Under a floor robot, a removable frame must hold a 38 mm brush roller in its pit and let dirt in; the datum is the floor below the roller's mid-length, the roller's axis being 19 mm up. At mid-length the roller's blades and bristles leave a gap of 4.8 mm, round a core 23.6 mm across. The pit, 41 mm wide, runs from 99 mm left to 84 mm right in an underside 10 mm high; the roller's right bearing block reaches down to 6.7 mm and a gear case on the left to 6.8 mm, with a 15 mm boss round the roller's axis from 81 to 85 mm left. The chassis offers two ledges 27.3 mm ahead, 19 mm high, at 37 mm each side, and two bars from 32 to 34.1 mm behind, topped at 12.5 mm, at 32 mm each side; a floor lip's clamping bar, 165.4 x 9.5 x 3.4 mm, needs three ST2.2 screws 26.4 mm behind, 72 mm apart, and the chassis has a slot 5.4 mm wide over each for its boss; the chassis' sprue leaves a stub 27.5 mm behind, 20 mm to the right; owners remove the frame by hand to cut hair away, it must stay 4 mm off the floor, and 100,000 are made yearly.

The frame comes off often and without tools, so it hooks on behind and snaps in front. Injection-moulded ABS gives the springy arms and the frame in one piece.

- Two rear tabs reach 1.6 mm over the bars, and the frame swings up on them.
- Two front arms, 1.5 mm thick at the foot and free over 10.8 mm from their web to the ledge, catch the ledges by about 0.5 mm. But the barbs swing in on a radius of 60.4 mm about the frame's rear edge, 59.7 mm behind them, so under the ledges they stand up to 0.7 mm farther ahead than at rest. With 0.6 mm of overlap there and 0.2 mm of play they bend by 0.7 + 0.6 - 0.2 = 1.1 mm and strain by 1.5 x 1.5 x 1.1 / 10.8² = 2.1%, where ABS stands little over 1% repeatedly: as drawn, the arms miss the need to come off by hand again and again. The chassis' faces under the ledges must lean, from 28.5 mm ahead at the underside to 27.3 mm at the top; the arms then bend by 0.5 mm and strain by 1.5 x 1.5 x 0.5 / 10.8² = 1.0%. The barbs have a 55° ramp, so a pull frees them.
- The underside is 5 mm off the floor. With a 1.6 mm wall the inside lies at 6.6 mm, just under the bearing block, which is thus trapped.
- The opening is 160 x 39.5 mm, with a 2.4 mm bar across its middle to tie the long edges together.
- The front edge is a ramp with slanted ribs, so crumbs pass under it.
- A recess behind the opening takes the lip's bar, with three screw bosses.

The model, in FreeCAD:

```python
"""Guard. The origin is on the floor, 22 mm behind the brief's datum; -x points ahead, -y to the left and z up."""

import FreeCAD as App
import Part
from FreeCAD import Vector
from math import radians, tan

SIDES = -1, 1
DRAFT = 0.6  # on deep walls and ribs
SHUT_OFF = 4  # lean of the edges and steps where a mould's halves shut on each other
WALL = 2.5
PILOT_22 = 1.7
BOTTOM = 10
FLOOR = BOTTOM + WALL
ROLLER_X = -22
ROLLER_R = 19
TUNNEL_Y = (-81, 84.3)
SUCTION_HALF = 80
GUARD_X, GUARD_Y, GUARD_Z, GUARD_WALL = (-51.6, 9.8), (-102, 86), 5, 1.6
SUCTION_X, LATCH_Y, SCRAPER_HALF, SCRAPER_SCREWS = (-40.5, -1), 37, 83, [(4.4, y) for y in (-72, 0, 72)]
GUARD_RIBS = [(10, 1), (24.5, -1), (46, 1), (65, 1)]  # place, and slant
SCRAPER_SEAT, GUARD_TAB_Y, GUARD_TAB_W, BARB, BARB_RAMP = 8.4, 32, 10, 0.8, 55
LATCH_ARM_X, LATCH_FOOT, SNAP_W, SNAP_H = -49.1, GUARD_Z + 1.4, 8, 16
CHASSIS_GATE = (5.5, 20)


def rect(x0, x1, y0, y1, z, r=0):
    """A level rectangular wire, with corners rounded by r."""
    if not r:
        return Part.makePolygon([Vector(x0, y0, z), Vector(x1, y0, z), Vector(x1, y1, z), Vector(x0, y1, z), Vector(x0, y0, z)])
    corners = [(x1 - r, y0 + r, 270), (x1 - r, y1 - r, 0), (x0 + r, y1 - r, 90), (x0 + r, y0 + r, 180)]
    arcs = [Part.makeCircle(r, Vector(x, y, z), Vector(0, 0, 1), turn, turn + 90) for x, y, turn in corners]
    edges = []
    for arc, following in zip(arcs, arcs[1:] + arcs[:1]):
        edges += [arc, Part.makeLine(arc.Vertexes[-1].Point, following.Vertexes[0].Point)]
    return Part.Wire(edges)


def block(x0, x1, y0, y1, start, end, draft=DRAFT, r=0):
    """The rectangle extruded from level start to level end, narrowing by draft on the way."""
    base = rect(x0, x1, y0, y1, start, r)
    if not draft:
        return Part.Face(base).extrude(Vector(0, 0, end - start))
    inset = abs(end - start) * tan(radians(draft))
    tip = rect(x0 + inset, x1 - inset, y0 + inset, y1 - inset, end, r - inset if r else 0)
    return Part.makeLoft([base, tip], True, True)


def disc(d, spot, start, end, draft=DRAFT):
    """A round pin from level start, where it is d across, to level end, narrowing by draft on the way."""
    height = abs(end - start)
    return Part.makeCone(d / 2, d / 2 - height * tan(radians(draft)), height, Vector(spot[0], spot[1], start), Vector(0, 0, end - start))


def slot(a, b, d, start, end):
    a, b = Vector(a[0], a[1], start), Vector(b[0], b[1], start)
    along = (b - a).normalize() * (d / 2)
    across = Vector(-along.y, along.x, 0)
    wire = Part.Wire([
        Part.makeLine(a + across, b + across),
        Part.Arc(b + across, b + along, b - across).toShape(),
        Part.makeLine(b - across, a - across),
        Part.Arc(a - across, a - along, a + across).toShape(),
    ])
    return Part.Face(wire).extrude(Vector(0, 0, end - start))


def side_view(corners, y0, y1):
    """A closed figure of (x, z) corners, extruded from y0 to y1."""
    points = [Vector(x, y0, z) for x, z in corners]
    return Part.Face(Part.makePolygon(points + points[:1])).extrude(Vector(0, y1 - y0, 0))


def snap_wedge(spot, size, foot):
    """Snap arms and tabs narrow from their feet to their tips within these."""
    (x, y), (w, h) = spot, size
    return block(x - w / 2, x + w / 2, y - h / 2, y + h / 2, foot, foot + SNAP_H, SHUT_OFF)


def hook(foot, ledge, thick=1.3):
    """Side view of a snap arm whose outer face is at 0; its barb lies on the ledge's edge with a ramp, so that it can be prised off."""
    root = ledge - 0.17
    crest = root + BARB / tan(radians(BARB_RAMP))
    return [(-thick - 0.1, foot), (0.1, foot), (0, root), (BARB, crest), (BARB, crest + 0.3), (-0.4, crest + 2.2), (-thick + 0.1, crest + 2.2)]


(x0, x1), (y0, y1), inside = GUARD_X, GUARD_Y, GUARD_Z + GUARD_WALL
ramp = SUCTION_X[0] - 3

guard = block(x0, x1, y0, y1, BOTTOM, GUARD_Z, DRAFT, 1)
guard = guard.cut(side_view([(x0 - 1, BOTTOM - 1.2), (x0 - 1, 0), (ramp, 0), (ramp, GUARD_Z)], -SCRAPER_HALF, SCRAPER_HALF))
# slanted ribs on the ramp
for side in SIDES:
    for y, way in GUARD_RIBS:
        guard = guard.fuse(slot((x0 + 3.5, side * (y + way * 0.9)), (ramp + 0.8, side * (y - way * 0.9)), 1.3, GUARD_Z, BOTTOM - 1.5))
guard = guard.cut(block(SUCTION_X[1], x1 + 1, -SCRAPER_HALF, SCRAPER_HALF, GUARD_Z - 1, SCRAPER_SEAT))
tray = block(x0 + 1.6, x1 - 1.5, y0 + 1.5, y1 - 1.5, BOTTOM, inside)
tray = tray.cut(side_view([(x0, BOTTOM + 0.1), (x0, 0), (ramp + 0.5, 0), (ramp + 0.5, inside)], -SCRAPER_HALF - 1.5, y1))
tray = tray.cut(block(SUCTION_X[1] - 1.5, x1, -SCRAPER_HALF - 1.4, y1, inside, BOTTOM, 2))
guard = guard.cut(tray)

# suction opening with its centre bar, and the finger recess
for near, far in ((1.2, SUCTION_HALF), (-SUCTION_HALF, -1.2)):
    guard = guard.cut(block(SUCTION_X[0], SUCTION_X[1] + 0.1, near, far, 0, inside, 0))
    guard = guard.cut(block(SUCTION_X[0], SUCTION_X[1] + 0.1, near, far, inside, BOTTOM, -2))
guard = guard.cut(block(x0 - 2, x0 + 4.2, -17.5, 17.5, 0, BOTTOM, 0, 1.9))

# end wall of the tunnel, under the gear case's boss
guard = guard.fuse(block(ROLLER_X - 19.3, ROLLER_X + 19.8, TUNNEL_Y[0] - 2, TUNNEL_Y[0] - 0.2, inside, ROLLER_R - 0.2))
guard = guard.cut(Part.makeCylinder(8, 4, Vector(ROLLER_X, TUNNEL_Y[0] - 3, ROLLER_R), Vector(0, 1, 0)))

for spot in SCRAPER_SCREWS:
    guard = guard.fuse(disc(5, spot, BOTTOM, BOTTOM + 3.8))
    guard = guard.cut(disc(PILOT_22, spot, SCRAPER_SEAT, BOTTOM + 4))
guard = guard.cut(disc(6.6, CHASSIS_GATE, BOTTOM, BOTTOM - 0.6, 30))  # room for the vestige of the chassis' sprue

# two latches in front, and two tabs behind that it swings on
for side in SIDES:
    y = side * LATCH_Y
    guard = guard.cut(block(x0 - 1, -46.5, y - 6, y + 6, 0, BOTTOM, 0))
    arm = side_view([(LATCH_ARM_X - x, z) for x, z in hook(LATCH_FOOT, ROLLER_R)], y0, -y0)
    arm = arm.fuse(Part.makeBox(3, -2 * y0, 1.8, Vector(-49, y0, LATCH_FOOT))).removeSplitter()
    guard = guard.fuse(arm.common(snap_wedge((LATCH_ARM_X, y), (SNAP_W, SNAP_W), LATCH_FOOT)))
    tab = side_view([(x1 - 1.9, BOTTOM - 0.5), (x1 - 0.05, BOTTOM - 0.5), (x1 - 0.05, FLOOR + 0.1), (x1 + 1.8, FLOOR + 0.1), (x1 + 1.8, FLOOR + 1.7), (x1 - 1.7, FLOOR + 1.7)], y0, -y0)
    guard = guard.fuse(tab.common(snap_wedge((x1, side * GUARD_TAB_Y), (SNAP_W, GUARD_TAB_W), BOTTOM - 1)))

result = guard.removeSplitter()
Part.show(result)
```
